Heights here are from the cylinder axis of a quarter-turn air actuator, whose upright shaft this is: it carries up to 148 Nm from a gear and a stop cam, both with 21.1 mm square holes rounded to 26 mm, stacked from -13 to 28, down to a 16.9 mm square sleeve, its corners rounded to 21.6 mm, that enters from below up to -31.5. The housing gives it a 32 mm bore from -47.5 up, for a 4 mm wide split bearing ring and a 28.5 x 2 O-ring, a 20 mm bush from 28 to 45.8, and a 20.3 mm hole from 48 to the deck at 52, for a 16.5 x 2 O-ring; below -47.5 a 30 mm centring ring surrounds it. On the deck lie 2.5 mm of washers under a 20 mm circlip, and the top follows VDI/VDE 3845: 20 mm above the deck, a 4 x 4 mm slot and M6, with flats 16 mm apart for a cover from 60 up. The yearly need is 3,000.

Everything goes onto this shaft from one side or the other, so above a short 29 mm nose it steps down from bottom to top: 31.6 mm in the lower bore, a 21 mm square for gear and cam, and a 19.9 mm journal. I turn it from C45, mill the square and flats, broach the socket and plate it with nickel.

The lower land stays 0.2 mm off the housing all round, so only the bearing ring touches. The socket is 17 mm square and 20 mm deep, with a 17.5 mm pilot hole running 4 mm deeper for the broach's chips. The thinnest wall is 3.35 mm, under the lower O-ring's groove. There 148 Nm gives about 50 MPa in shear, and about 77 MPa in the square.

The upper O-ring's groove is 17.2 mm across, which squeezes the ring by about a fifth. A relief groove at the foot of the square lets the gear seat flat on its shoulder.

The model, in build123d:

```python
"""Pinion."""

from build123d import *

CUT, KEEP = Mode.SUBTRACT, Mode.INTERSECT
PLAY = 0.05
RECESS = 3
CENTRING_BORE = 30
SOCKET_D, SOCKET_AF, SOCKET_H = 22, 17, 20  # ISO 5211 square 17
BOTTOM = -48
TOP = 52
SOLE = BOTTOM - 2.5
GEAR_HALF = 13
LOW_BORE = 32
JOURNAL_D = 20
LAND_GAP = 0.2
CAM_Z = 19
CAM_T = 9
CAM_SEAT = 26
CAM_AF = 21
PINION_END, PINION_TOP, PINION_AF, PINION_FLAT, SLOT = SOLE + 0.5, TOP + 20, 16, TOP + 8, 4  # VDI/VDE 3845 shaft
PILOT_D, PILOT_H = 17.5, 24
LOW_BAND, LOW_SEAL = (-46.3, 4.15, 14.45), (-41, 2.65, 14.35)
TOP_SEAL, CLIP, GEAR_RELIEF = (48, 2.65, 8.6), (TOP + 2.5, 1.3, 9.5), (-GEAR_HALF, 1.3, 12.6)


def outline(points, mode=Mode.ADD):
    """A polygon in the open sketch; a third number rounds that corner."""
    with BuildSketch() as shape:
        Polygon(*[p[:2] for p in points], align=None)
        for x, y, r in (p for p in points if len(p) == 3):
            fillet(shape.vertices().sort_by_distance((x, y, 0))[0], r)
    add(shape.sketch, mode=mode)


def turned(points, plane=Plane.XZ, mode=Mode.ADD, arc=360):
    """Revolves (radius, height) points about the plane's y axis."""
    with BuildSketch(plane) as section:
        outline(points)
    revolve(section.sketch, Axis(plane.origin, plane.y_dir), arc, mode=mode)


def turned_at(points, at, plane, mode):
    """The same turned feature at several places on a plane."""
    with BuildPart() as feature:
        turned(points)
    add([plane.location * Pos(*p) * feature.part for p in at], mode=mode)


def drafted(sketch, start, end, taper=0, plane=Plane.XY, mode=Mode.ADD):
    """Extrudes a sketch along the plane's normal; it narrows from start to end."""
    with BuildPart() as prism:
        extrude(sketch, abs(end - start))
        if taper:
            draft([f for f in prism.faces() if abs(f.normal_at().Z) < 0.5], Plane.XY, taper)
    solid = prism.part if end > start else prism.part.mirror(Plane.XY)
    add(plane.offset(start).location * solid, mode=mode)


def drilled(d, depth, at, plane, tap=None):
    """Blind holes into the plane, with the drill's point; tap is the thread's diameter and depth."""
    mouth = [(tap[0] / 2, 0), (tap[0] / 2, -tap[1]), (d / 2, -tap[1])] if tap else [(d / 2, 0)]
    turned_at([(0, 0), *mouth, (d / 2, -depth), (0, -depth - 0.3 * d)], at, plane, CUT)


def flatted(d, across_x, across_y, start, end, taper=0, mode=Mode.ADD):
    """A round with two or four flats, along z."""
    with BuildSketch() as section:
        Circle(d / 2)
        Rectangle(across_x, across_y or 2 * d, mode=KEEP)
    drafted(section.sketch, start, end, taper, mode=mode)


def grooved(grooves, plane=Plane.XZ):
    for start, width, root in grooves:
        turned([(root, start), (root + 3, start), (root + 3, start + width), (root, start + width)], plane, CUT)


def block(xs, ys, zs, r=0, taper=0, mode=Mode.ADD):
    """A box between limits, its upright edges rounded; it narrows from zs[0] to zs[1]."""
    with BuildSketch() as plan:
        outline([(xs[i], ys[k], r)[:3 if r else 2] for i, k in ((0, 0), (1, 0), (1, 1), (0, 1))])
    drafted(plan.sketch, *zs, taper, mode=mode)


def pinion_profile():
    nose, low, seat, top = CENTRING_BORE / 2 - 0.5, LOW_BORE / 2 - LAND_GAP, CAM_SEAT / 2 - PLAY, JOURNAL_D / 2 - PLAY
    return [(nose, PINION_END), (nose, SOLE + RECESS + 0.2), (low, SOLE + RECESS + 0.2), (low, -GEAR_HALF), (seat, -GEAR_HALF),
            (seat, CAM_Z + CAM_T), (top, CAM_Z + CAM_T), (top, PINION_TOP - 1), (top - 0.5, PINION_TOP)]


with BuildPart() as pinion:
    turned([(0, PINION_END), *pinion_profile(), (0, PINION_TOP)])
    grooved([LOW_BAND, LOW_SEAL, TOP_SEAL, CLIP, GEAR_RELIEF])
    drilled(5, 16, [(0, 0)], Plane.XY.offset(PINION_TOP), (6, 14))
    drilled(PILOT_D, PILOT_H, [(0, 0)], Plane.YX.offset(-PINION_END))
    flatted(SOCKET_D, SOCKET_AF, SOCKET_AF, PINION_END, PINION_END + SOCKET_H, mode=CUT)
    with BuildSketch(Plane.XY.offset(-GEAR_HALF)):
        Circle(CAM_SEAT)
        Rectangle(CAM_AF, CAM_AF, mode=CUT)
    extrude(amount=GEAR_HALF + CAM_Z + CAM_T, mode=CUT)
    for xs in ((PINION_AF / 2, 12), (-12, -PINION_AF / 2)):
        block(xs, (-12, 12), (PINION_FLAT, PINION_TOP), mode=CUT)
    block((-SLOT / 2, SLOT / 2), (-12, 12), (PINION_TOP - SLOT, PINION_TOP), mode=CUT)

result = pinion.part
```
